Two gears opposite each other take the drive from a reducer's central wheel to its two crankshafts.
- Central wheel: 61 straight teeth, module 1.25, 20 degrees, 9 mm wide. Its axis lies 61.25 mm from the crank's.
- Crankshaft: an involute spline of 12 teeth, module 1, 20 degrees, 14.75 mm over the tips. The gear slides on from above.
- On the shaft it has 5.6 to 5.7 mm of height between two stops and needs 0.1 to 0.2 mm of end play.
- Both cranks must stay in phase. The gear's teeth are timed to the spline within 0.06 degrees, and a fitter must see the right position.
- Torque is 5.4 N m rated and 27 N m in an emergency stop, at up to 2,600 rpm in grease.
- Backlash at the mesh is shared: 0.025 mm comes off this gear's teeth.
- 4,000 a year.

The centre distance settles the teeth: 2 x 61.25 / 1.25 - 61 = 37. The stops settle the thickness at 5.5 mm.

An emergency stop puts 27 N m / 23.1 mm, about 1.2 kN, on the teeth. If one tooth carries it all, its root sees roughly 440 MPa. That is too much for soft steel but fair for carburised 16MnCr5. The teeth are hobbed, then ground after hardening.

The hole is broached to the spline's own involute, 11.8 mm at the tips, so the gear centres itself on the flanks.

Spline and gear have 12 and 37 teeth, which line up at one place only. There a 3 mm mark, 1 mm deep, is drilled 15 mm from the centre. The gear fits its spline in 12 positions, so the marks alone don't set the cranks: the reducer's cycloid discs already hold them in phase when the gears go on. With both marks then pointing the same way, the central wheel meshes with both gears. One spline tooth off puts a gear's teeth out by a twelfth of their pitch, 0.33 mm, and the wheel won't go in.

The part in CadQuery (millimetres):

```python
"""Spur gear."""

from math import acos, cos, degrees, pi, radians, sin, tan
import cadquery as cq

MARK_D, MARK_DEPTH = 3, 1  # timing marks
PRESSURE_ANGLE = 20
BACKLASH = 0.025
STAGE_MODULE = 1.25
SPUR_TEETH = 37
SPUR_TIP_D = STAGE_MODULE * (SPUR_TEETH + 2)
SPLINE_MODULE, SPLINE_TEETH, SPLINE_SHIFT = 1, 12, 0.375  # an involute spline with the gear hob's 20 degree flanks
SPLINE_MINOR_D, SPLINE_MAJOR_D = 11.8, 15
SPLINE_PLAY = 0.005  # the crank's spline is ground to suit the hardened gears
SPUR_T = 5.5
SPUR_MARK_R = 15  # on the line where a spline tooth and a gear tooth agree; both marks point the same way


def polar(r, angle):
    return r * cos(radians(angle)), r * sin(radians(angle))


def flank(module, teeth, r, shift=0, backlash=BACKLASH):
    """Half the angle, in degrees, of an involute tooth at the radius r."""
    angle = radians(PRESSURE_ANGLE)
    base_r = module * teeth / 2 * cos(angle)
    roll = acos(min(base_r / r, 1))
    thickness = module * (pi / 2 + 2 * shift * tan(angle)) - backlash
    return degrees(thickness / (module * teeth) + tan(angle) - angle - tan(roll) + roll)


def tooth_gaps(module, teeth, height, shift=0, backlash=BACKLASH):
    """The gaps that a hob leaves, with round roots; a tooth stands on +X."""
    root_r = module * (teeth / 2 + shift - 1.25)
    radii = [root_r + module * rise for rise in (0.3, 0.7, 1.2, 1.8, 2.35)]
    side = [(r, 180 / teeth - flank(module, teeth, r, shift, backlash)) for r in radii]
    left, right = ([polar(r, way * half) for r, half in side] for way in (1, -1))
    gap = (
        cq.Workplane("XY")
        .moveTo(*right[0])
        .threePointArc((root_r, 0), left[0])
        .spline(left[1:], includeCurrent=True)
        .lineTo(radii[-1] + module, 0)
        .lineTo(*right[-1])
        .spline(right[-2::-1], includeCurrent=True)
        .close()
        .extrude(height)
        .val()
    )
    return (
        cq.Workplane("XY")
        .polarArray(0, 180 / teeth, 360, teeth)
        .eachpoint(lambda loc: gap.moved(loc))
    )


def hub_flanks(steps=20):
    """The involute flanks of the splined hole, each a run of points, in their order round it."""
    foot, tip = SPLINE_MINOR_D / 2 - 0.1, SPLINE_MAJOR_D / 2
    radii = [foot + (tip - foot) * k / steps for k in range(steps + 1)]
    return [[polar(r, 360 * k / SPLINE_TEETH + way * flank(SPLINE_MODULE, SPLINE_TEETH, r, SPLINE_SHIFT, -SPLINE_PLAY)) for r in radii[::-way]]
            for k in range(SPLINE_TEETH) for way in (-1, 1)]


def hub_spline(height):
    """The broach for the splined hole."""
    first, *others = hub_flanks()
    outline = cq.Workplane("XY").moveTo(*first[0]).spline(first[1:], includeCurrent=True)
    for run in others:
        outline = outline.lineTo(*run[0]).spline(run[1:], includeCurrent=True)
    return outline.close().extrude(height)


gear = (
    cq.Workplane("XY")
    .circle(SPUR_TIP_D / 2)
    .circle(SPLINE_MINOR_D / 2)
    .extrude(SPUR_T)
    .faces("|Z")
    .edges()
    .chamfer(0.3)
    .cut(tooth_gaps(STAGE_MODULE, SPUR_TEETH, SPUR_T))
    .cut(hub_spline(SPUR_T))
)

result = (
    gear.faces(">Z")
    .workplane(origin=(SPUR_MARK_R, 0, SPUR_T))
    .hole(MARK_D, MARK_DEPTH)
)
```
